Two upright 40 mm square rails, centred 50 mm to either side of the middle, pass through a horizontal floor and must be tied to it in front and behind. Measured from the floor's top and the rails' common face, the M5 rail bolts sit 15 mm up at ±50 mm. The floor takes screws of up to 4 mm at ±25 mm, 15 mm out from the face, and a cable holder needs 2.9 mm screws at ±24.5 mm, 15 mm up. A push at the robot's chest puts about 330 N sideways into this joint, shared by the front and rear pieces. A cover leaves 35 mm in front of the rails' face and 95 mm to either side of the middle. The robot uses four, so 100 a year.

Two faces at right angles, joined by screws: standard angle section does this with only sawing and drilling. I choose 25 x 25 x 3 mm aluminium, which fits inside the 35 mm that the cover leaves.

A length of 140 mm reaches the outer faces of both rails, so one piece ties the pair together as well as to the floor. The upright leg has 5.5 mm holes for the rail bolts and 3.4 mm holes for the cable holder. The flat leg has two 4.5 mm holes. With one angle in front and one behind, four floor screws share the 330 N, about 80 N each. The hole pattern is symmetrical, so the same piece turned round fits the other side.

The part in FreeCAD (millimetres):

```python
"""Mast angle."""

import FreeCAD as App
import Part
from FreeCAD import Vector

CLEAR = {2: 2.4, 2.5: 2.9, 3: 3.4, 4: 4.5, 5: 5.5, 6: 6.6, 8: 9}
RAIL = 40
RAIL_X = 50
ANGLE, ANGLE_T, ANGLE_HOLE = 25, 3, 15
COMB_SCREW_X = 24.5
FRAME_X = RAIL_X + RAIL / 2
FAR = 400
ALL = (-FAR, FAR)


def grid(dx, dy, x=0, y=0):
    """Four points, dx by dy apart."""
    return [(x + i * dx / 2, y + j * dy / 2) for i in (-1, 1) for j in (-1, 1)]


def pair(x, y=0):
    return [(-x, y), (x, y)]


def spot(axis, point, level):
    """A point in space from its level along an axis and its two other coordinates, in the order x, y, z."""
    a, b = point
    return Vector(*{"x": (level, a, b), "y": (a, level, b), "z": (a, b, level)}[axis])


def both(half, middle=0):
    return middle - half, middle + half


def unit(axis, sign=1):
    return spot(axis, (0, 0), sign)


def bosses(d, points, span, axis="z"):
    """Cylinders along an axis, between two levels."""
    return [Part.makeCylinder(d / 2, abs(span[1] - span[0]), spot(axis, p, min(span)), unit(axis)) for p in points]


def holes(part, d, points, span=ALL, axis="z"):
    return part.cut(bosses(d, points, span, axis))


def outline(points, level, axis="z"):
    """A polygon."""
    return Part.Face(Part.makePolygon([spot(axis, p, level) for p in points + points[:1]]))


def prism(points, span, axis="z"):
    """Extrudes an outline, drawn in the two other coordinates, along an axis."""
    return outline(points, min(span), axis).extrude(unit(axis) * abs(span[1] - span[0]))


def moved(points, x=0, y=0):
    return [(a + x, b + y) for a, b in points]


ANGLE_SCREWS = grid(50, RAIL + 2 * ANGLE_HOLE)

angle = prism([(0, 0), (ANGLE, 0), (ANGLE, ANGLE_T), (ANGLE_T, ANGLE_T), (ANGLE_T, ANGLE), (0, ANGLE)], both(FRAME_X), "x")
angle = holes(angle, CLEAR[5], pair(RAIL_X, ANGLE_HOLE), axis="y")
angle = holes(angle, CLEAR[3], pair(COMB_SCREW_X, ANGLE_HOLE), axis="y")
angle = holes(angle, CLEAR[4], moved(ANGLE_SCREWS[1::2], y=-RAIL / 2))

result = angle
Part.show(result)
```
